- Takes the single screw that holds down the radio hatch of a small aircraft.
- Stands on a 3 mm plywood shelf. Datum: the screw's axis at the shelf's upper face.
- The boss under the hatch comes down to 34 mm above the shelf. Its M3 screw reaches 5.5 mm further down.
- A radio stands on the same shelf, its near face 10 mm behind the axis. A bulkhead lies 33 mm ahead.
- Load: the pull of an M3 screw tightened by hand, many times over the aircraft's life.
- Inside the fuselage: dry, vibrating. One per aircraft, 150 a year.

Repeated tightening rules out a thread cut in plastic. The top therefore has a 4 mm hole, 7.5 mm deep, for a heat-set M3 insert 6 mm long. With a 9 mm column round it the wall is 2.5 mm.

The post is 34 mm high, so the hatch's boss seats on it and the screw clamps boss to post without bending the hatch.

Once the boss seats, the screw's pull closes on itself through insert, column top and boss. The glue joint on the plywood bears only what lifts the hatch, and the twist of tightening. For these the foot spreads to 16 mm. That gives 200 mm² of glue and still clears the radio by 2 mm. A cone from 2 to 8 mm height leads the force from column to foot.

I print it in PA12 by laser sintering. The part is tiny, needs no finish, and fills a corner of a powder bed.

CAD program (CadQuery, mm):

```python
"""Hatch post."""

import cadquery as cq

PLY = 3
M3_INSERT = 4
LATCH_Z = (382, 382, 377)
SHELF_Z = 340

high = LATCH_Z[2] - SHELF_Z - PLY

# Half a section through the z axis, from (radius, z) corners.
profile = [(0, 0), (8, 0), (8, 2), (4.5, 8), (4.5, high), (0, high)]

post = (
    cq.Workplane("XZ")
    .polyline(profile)
    .close()
    .revolve(360, (0, 0), (0, 1))
    .cut(cq.Workplane("XY", origin=(0, 0, high - 7.5)).circle(M3_INSERT / 2).extrude(7.5))
)

result = post
```
